A 6 mm motor swings a robot's wing to and fro through one gear stage of 9:1. Design the small gear on the motor's shaft.

- Shaft: 1.0 mm, with a flat 0.4 mm from its axis over the last 2 mm. The flat ends in a shoulder, which is the datum for heights.
- Mating gear: acetal, 63 teeth, module 0.3, pressure angle 20°, profile shift −0.45. It is 1 mm wide, from 0.5 to 1.5 mm above the shoulder.
- Centres 10.5 mm apart, and up to 0.08 mm out either way.
- Torque up to 1.05 N·mm, reversing about 70 times a second, at up to 28,000 rpm.
- It must not work loose, and is never taken off again.
- The shop's finest hob is module 0.3.
- Quantity: 40 a year.

A 9:1 ratio against 63 teeth gives 7 teeth, few enough that a standard tooth would be badly undercut. A profile shift of +0.45 thickens the root, and matches the wheel's −0.45, so the centres stay at 10.5 mm.

With that shift the full tooth would run to a point. I take 0.05 mm off the tip radius, which leaves a land of about 0.08 mm and a tip circle of 2.87 mm. Each tooth is 0.03 mm thinner than nominal, for backlash.

Roots of nominal depth are too shallow for the closest centres: a root circle of 1.62 mm clears the wheel's tips by 0.075 mm, so centres 0.08 mm short would bottom by 0.005 mm. The hob is therefore fed 0.04 mm past its nominal depth, which is also what thins the teeth by 0.03 mm. That makes the root circle 1.54 mm, and leaves about 0.035 mm of clearance at the closest centres.

It is turned from brass, broached, and hobbed on its own bore so that the teeth run true. The bore follows the flatted shaft with 0.01 mm all round for retaining compound: the flat takes the torque and the bond stops rattle. About 0.26 mm of brass remains under the deeper tooth roots.

The width is 2 mm, the whole length of the flat. It overlaps the wheel by 0.5 mm on each side, so height errors cost no tooth contact.

CAD program (build123d, mm):

```python
"""Pinion."""

from math import acos, cos, degrees, pi, radians, sin, tan
from build123d import *

GEAR_MODULE = 0.3
PRESSURE_ANGLE = 20
PINION_TEETH = 7
PROFILE_SHIFT = 0.45  # plus on the pinion, minus on the mating gear
BACKLASH = 0.03  # on each gear; the mesh runs from 0.08 under to 0.09 over its centre distance
TOPPING = 0.05  # off the pinion's tips, which leaves them a land
PINION_WIDTH = 2
PINION_PLAY = 0.01  # all round the flatted shaft, for retaining compound
MOTOR_SHAFT_D = 1
MOTOR_FLAT = (0.4, 2)  # from the axis, length; the pinion stops on its shoulder


def polar(radius, angle):
    return radius * cos(radians(angle)), radius * sin(radians(angle))


def tip_radius(teeth, shift):
    return GEAR_MODULE * (teeth / 2 + 1 + shift) - (TOPPING if shift > 0 else 0)


def gear_outline(teeth, shift):
    """An involute spur wheel with a tooth on +x."""
    alpha = radians(PRESSURE_ANGLE)
    pitch_r = GEAR_MODULE * teeth / 2
    base_r, tip_r = pitch_r * cos(alpha), tip_radius(teeth, shift)
    root_r = pitch_r + (shift - 1.25) * GEAR_MODULE - BACKLASH / (2 * tan(alpha))  # the hob thins the teeth by going 0.04 deeper
    foot_r = max(base_r, root_r)
    thickness = GEAR_MODULE * (pi / 2 + 2 * shift * tan(alpha)) - BACKLASH

    def flank(radius, middle, side):
        roll = acos(min(base_r / radius, 1))
        return polar(radius, middle + side * degrees(thickness / (2 * pitch_r) + tan(alpha) - alpha - tan(roll) + roll))

    with BuildSketch() as wheel:
        with BuildLine():
            for k in range(teeth):
                middle = 360 * k / teeth
                for side in (-1, 1):
                    ThreePointArc(*(flank(r, middle, side) for r in (foot_r, (foot_r + tip_r) / 2, tip_r)))
                    if root_r < base_r:
                        Line(flank(root_r, middle, side), flank(foot_r, middle, side))
                RadiusArc(flank(tip_r, middle, -1), flank(tip_r, middle, 1), -tip_r)
                RadiusArc(flank(root_r, middle, 1), flank(root_r, middle + 360 / teeth, -1), -root_r)
        make_face()
    return wheel.sketch


def pinion_bore():
    with BuildSketch() as bore:
        Circle(MOTOR_SHAFT_D / 2 + PINION_PLAY)
        with Locations((MOTOR_FLAT[0] + PINION_PLAY, 0)):
            Rectangle(MOTOR_SHAFT_D, MOTOR_SHAFT_D, align=(Align.MIN, Align.CENTER), mode=Mode.SUBTRACT)
    return bore.sketch


wheel, bore = gear_outline(PINION_TEETH, PROFILE_SHIFT), pinion_bore()
with BuildPart() as pinion:
    extrude(wheel, amount=PINION_WIDTH, dir=(0, 0, 1))
    extrude(bore, amount=PINION_WIDTH, mode=Mode.SUBTRACT)

result = pinion.part
```
